The 700 V switchgear of an electric aircraft needs a common base on a 1.5 mm aluminium wall, between two pillars 210 mm apart. From the base's centre, x across and y up, M4 screws come through the wall at x ±92, y -165 and 135; a cable slot limits the height to 190 mm above centre. The devices have 3 mm feet for M4 × 10 screws. Six contactors stand at x -62, 0 and 62, y -12 and -100, with feet 36 mm above and below. Six fuses stand at 32 mm pitch on y 108, feet at ±68. Five small fuses are at (-31, -12), (31, -12), (93, -12) and (±31, -100), feet at ±36 in y. Three precharge relays are at x -62, 0 and 62, y -162, feet at ±22 in x. Fifty a year.

Live gear in front of an earthed metal wall calls for a base that insulates, stays flat and holds a thread. Phenolic laminate does all three, and it can be milled to outline and then drilled and tapped in a jig. A laser would char the edge, and char conducts.

The plate is 204 × 370 mm, leaving 3 mm to each pillar and 5 mm below the height limit. The uppermost fuse feet, at y 176, still have 9 mm of plate beyond them.

Thickness follows from the screws. An M4 × 10 through a 3 mm foot enters 7 mm, which is a fair length of thread in laminate. At 8 mm the tip stops 1 mm short of the back, so no device screw touches the wall. The four fixing screws enter from behind.

All 44 holes are tapped M4 straight through, so one tap does the job and no loose nuts are trapped behind the plate.

The model, in OpenSCAD:

```openscad
// Power plate.

$fn = 96;

POWER_PLATE = [204, 370, 8];
CORNER_R = 5;
SCREW_D = 4;
STRING_PITCH = 62;
CONTACTOR_Y = [-12, -100];
PRECHARGE_Y = -162;
EAR_Y = 36;
FUSE_Y = 108;
FUSE_PITCH = 32;
FUSE_EAR_Y = 68;
PRECHARGE_EAR_X = 22;
POWER_SCREWS = [for (x = [-92, 92], y = [-165, 135]) [x, y]];
SIDES = [-1, 1];  // left, right
eps = 0.1;

STRING_X = [for (k = [-1, 0, 1]) k * STRING_PITCH];
FUSE_X = [for (k = [0:5]) (k - 2.5) * FUSE_PITCH];
CONTACTORS = [for (x = STRING_X, y = CONTACTOR_Y) [x, y]];
// three in the upper row of contactors, then two in the lower
TAP_FUSES = concat(
    [for (x = STRING_X) [x + STRING_PITCH / 2, CONTACTOR_Y[0]]],
    [for (s = SIDES) [-s * STRING_PITCH / 2, CONTACTOR_Y[1]]]
);
SWITCHGEAR_SCREWS = concat(
    [for (p = concat(CONTACTORS, TAP_FUSES), s = SIDES) p + [0, s * EAR_Y]],
    [for (x = FUSE_X, s = SIDES) [x, FUSE_Y + s * FUSE_EAR_Y]],
    [for (x = STRING_X, s = SIDES) [x + s * PRECHARGE_EAR_X, PRECHARGE_Y]]
);
POWER_PLATE_HOLES = concat(POWER_SCREWS, SWITCHGEAR_SCREWS);

module rounded_rectangle(size, r) {
    offset(r = r)
        square([size[0] - 2 * r, size[1] - 2 * r], center = true);
}

module drill(holes, d, depth) {
    for (p = holes)
        translate([p[0], p[1], -eps])
            cylinder(d = d, h = depth + 2 * eps);
}

difference() {
    linear_extrude(height = POWER_PLATE[2])
        rounded_rectangle(POWER_PLATE, CORNER_R);
    drill(POWER_PLATE_HOLES, SCREW_D, POWER_PLATE[2]);
}
```
